At the end of a clamp's arm, this part holds the pressing spindle and passes its thrust to the arm. Zero is the spindle's vertical axis, level with the arm's mid-height.

- Arm: 28 mm tall, 11 mm thick, web 9 mm. Its end is a hollow arc through (x, z) = (-15.5, 10), (-17.5, -2) and (-15.5, -14).
- The joint is permanent. The arm is hardened and tempered afterwards with this part on it.
- Our lathes cannot swing the arm, so all turning must be finished before joining.
- Spindle: right-hand trapezoidal thread, 17 mm outside, 12 mm core, 5 mm pitch, 30 degree flanks, greased. It is screwed in from above, ball end first; the ball is 11.9 mm.
- Pad below: 21 mm neck, narrowing to a 15 mm crown. It is snapped onto the ball, and a pull of some 70 N takes it off. It should end the upward travel here.
- Load: 5,500 N upward along the axis.
- Yearly need: 3,000.

A permanent joint to a tempered arm means welding first and hardening after, so I choose S355, which welds readily. The seam carries only 5,500 × 17.5 mm = 96 N m.

The shape is a 25 mm barrel, 28 mm high, with a neck that flares from the arm's 9 mm web to 18.5 mm. It is drop forged lying down, with 5 degrees of draft on the neck, then faced, bored and threaded.

About 20 mm of thread gives four turns and some 415 mm² of flank, so the pressure is 13 MPa, and about 17 at the lowest end of the travel, where the spindle's thread runs out. The thread is cut before welding and hardening, which may distort it, so the nut has 0.47 mm of axial play. The 12.5 mm bore lets the ball through.

Underneath, a recess 19 mm across and 6 mm deep takes in the pad's crown. Its rim meets the pad's shoulder and ends the travel, but only as a light stop: about 0.1 N m on the spindle makes the 70 N that pull the ball out of the pad. The user must stop turning when they touch; a pad pulled off snaps on again. A flared mouth on top guides the spindle in.

The part in CadQuery (millimetres):

```python
"""Nut boss."""

from math import radians, tan
import cadquery as cq

RAIL_W = 28
WEB_T = 9
BOSS_D, BOSS_TOP, BOSS_BOTTOM, BOSS_CHAMFER = 25, 10.5, -17.5, 2
SEAM = [(-15.5, 10), (-17.5, -2), (-15.5, -RAIL_W / 2)]  # arc in which the neck nests in the rail
NECK_X, NECK_T, NECK_TOP, NECK_BOTTOM, DRAFT = -7, 18.5, 8.5, -17, 5
THREAD_D, CORE_D, PITCH, THREAD_ANGLE = 17, 12, 5, 30
NUT_MAJOR, NUT_BORE = THREAD_D + 0.5, CORE_D + 0.5
NUT_ROOT_W = 2.2
NUT_MOUTH_D, NUT_MOUTH_H = 18, 1.5
RECESS_D, RECESS_H = 19, 6  # under the nut, for the pad's crown; its rim ends the upward travel
GROOVE_Z, TURNS = 12, 17
ARM_Z = 192
BALL_Z = 146


def thread_turn(root_d, root_w, open_d):
    """One turn of the thread's groove, rising from z = 0 on the -x side."""
    open_w = root_w + abs(open_d - root_d) * tan(radians(THREAD_ANGLE / 2))
    path = cq.Workplane(obj=cq.Wire.makeHelix(PITCH, PITCH, root_d / 2))
    turn = (
        cq.Workplane("XZ")
        .polyline([(root_d / 2, -root_w / 2), (open_d / 2, -open_w / 2), (open_d / 2, open_w / 2),
                   (root_d / 2, root_w / 2)])
        .close()
        .sweep(path, isFrenet=True)
    )
    return turn.rotate((0, 0, 0), (0, 0, 1), 180)


def boss_neck():
    """Flares from the rail's web to the barrel."""
    neck = (
        cq.Workplane("XZ")
        .moveTo(*SEAM[0])
        .threePointArc(SEAM[1], SEAM[2])
        .lineTo(NECK_X, NECK_BOTTOM)
        .lineTo(NECK_X, NECK_TOP)
        .close()
        .extrude(NECK_T / 2, both=True, taper=DRAFT)
    )
    flare = (
        cq.Workplane("XY")
        .polyline([(SEAM[1][0], -WEB_T / 2), (NECK_X, -NECK_T / 2), (NECK_X, NECK_T / 2), (SEAM[1][0], WEB_T / 2)])
        .close()
        .extrude(RAIL_W, both=True)
    )
    return neck.intersect(flare)


groove, floor = thread_turn(NUT_MAJOR, NUT_ROOT_W, CORE_D), BOSS_BOTTOM + RECESS_H
bore = (
    cq.Workplane("XZ")
    .polyline([(0, BOSS_BOTTOM), (RECESS_D / 2, BOSS_BOTTOM), (RECESS_D / 2, floor), (NUT_BORE / 2, floor + NUT_MOUTH_H),
               (NUT_BORE / 2, BOSS_TOP - NUT_MOUTH_H), (NUT_MOUTH_D / 2, BOSS_TOP), (0, BOSS_TOP)])
    .close()
    .revolve(360, (0, 0), (0, 1))
)
boss = (
    cq.Workplane("XY", origin=(0, 0, BOSS_BOTTOM))
    .circle(BOSS_D / 2)
    .extrude(BOSS_TOP - BOSS_BOTTOM)
    .edges("%CIRCLE")
    .chamfer(BOSS_CHAMFER)
    .union(boss_neck())
    .cut(bore)
)
heights = [BALL_Z - ARM_Z + GROOVE_Z + (k + 0.5) * PITCH for k in range(TURNS)]
for z in [z for z in heights if floor - 1.5 * PITCH < z < BOSS_TOP + PITCH / 2]:
    boss = boss.cut(groove.translate((0, 0, z)))

result = boss
```
